Two stainless vacuum flanges, 150 HV or harder, need a seal between them that is renewed at each opening; 30,000 are wanted a year. Measured from the common axis and each flange's face, the recess wall is 120.6 mm in diameter with its floor 1.2 mm deep, and a knife tip stands on 115.3 mm diameter, 0.65 mm below the face, sloping away outward at 20° to the face. The seal drops in by hand, keeps a 100 mm tube bore clear, and must let the faces meet under 267 kN from the bolts. It sees 1e-12 mbar inside and air outside, bakes at 450 °C with hydrogen present, and cooling to -200 °C; before use it lies vacuum-packed in 0.1 mm plastic film.

The closed knife tips are 1.3 mm apart, so a 2.0 mm ring is bitten 0.35 mm on each face. At 75 HV that takes about 0.962 x 362 x 735 = 256 kN, just inside the bolt force. At 82.5 HV and 2.07 mm thick it takes about 310 kN, so such rings need tighter bolts before the faces meet.

Oxygen-free copper, quarter hard, stands the bake, expands like the stainless flange and does not crack in hot hydrogen. It is also softer than the knife.

The 120.45 mm rim leaves 0.15 mm of play: enough to drop in, yet small enough for the displaced copper to reach the recess wall and be trapped. The 101.8 mm bore clears the tube by 0.9 mm a side and leaves 6.75 mm of copper behind the bite.

A compound die blanks bore and rim in one stroke from rolled strip, so the sealing faces are never cut. All four edges get a 0.1 mm radius, which removes the burr that could cut the film.

CAD program (build123d, mm):

```python
"""Gasket: its axis on z, its lower face on z = 0; the closed flanges' faces meet at z = 1."""

from build123d import *

RECESS_D = 120.6  # the CF100 flange's recess wall
RECESS_PLAY = 0.15
RIM_D = round(RECESS_D - RECESS_PLAY, 2)
BORE_D = 101.8
THICKNESS = 2.0  # CF standard
EDGE_R = 0.1  # only the burr is taken off

with BuildPart() as gasket:
    with BuildSketch():
        Circle(RIM_D / 2)
        Circle(BORE_D / 2, mode=Mode.SUBTRACT)
    extrude(amount=THICKNESS)
    fillet(gasket.edges().filter_by(GeomType.CIRCLE), EDGE_R)

result = gasket.part
```
